Lead engineer's note on the upper pivot of a prosthetic knee's air cylinder. The piston rod ends in a steel eye, 9 mm wide with a 7 mm bore. It hangs between two aluminium ears, 18 mm apart, on a steel pin of 4.94 mm that is locked in the ears.

We need the bearing between eye and pin. It must also keep the eye in the middle of the gap, because the rod has to stay in line with its cylinder.

The eye turns by up to 170° on the pin when the knee bends fully, and by less at each step. The rod pushes and pulls with about 200 N in walking, and 1.1 kN at the highest air pressure. Grease is applied once, at assembly; dust and sweat can reach the joint. One per knee makes 1,000 a year.

One plain sleeve does both jobs if it is longer than the eye. At 17.8 mm it spans the gap between the ears with 0.1 mm free at each end. Pressed in with 4.4 mm showing on each side, it holds the eye central without separate spacers.

Phosphor bronze suits slow rocking on a steel pin with little grease. Even if only the 9 mm inside the eye carried the peak load, the pressure would be 1,100 / (5 × 9) = 24 MPa, and walking gives under 5 MPa.

The outside is 7.03 mm, a press fit of 0.03 mm in the eye. The bore is reamed to 5 mm, which leaves 0.06 mm on the pin before pressing closes it a little. The wall is 1 mm. Every edge has a 0.3 mm chamfer, to start the press fit and to let the pin find its way in at assembly. It is a simple turned part.

The part in build123d (millimetres):

```python
"""Eye bush."""

from build123d import *

PRESS = 0.03
LEAD = 0.3  # lead-in chamfer
SIDE_PLAY = 0.05
EAR_GAP = 18
ROD_PIN_D = 5
EYE_BUSH_D = 7
UP = (Align.CENTER, Align.CENTER, Align.MIN)
CUT = Mode.SUBTRACT


def barrel(d, start, end, mode=Mode.ADD, at=Location()):
    """A round boss or bore from start to end along the z of a place."""
    with Locations(at * Pos(0, 0, min(start, end))):
        Cylinder(d / 2, abs(end - start), align=UP, mode=mode)


outside = EYE_BUSH_D + PRESS
inside = ROD_PIN_D
length = EAR_GAP - 4 * SIDE_PLAY

with BuildPart() as bush:
    barrel(outside, 0, length)
    barrel(inside, 0, length, CUT)
    chamfer(bush.edges().filter_by(GeomType.CIRCLE), LEAD)

result = bush.part
```
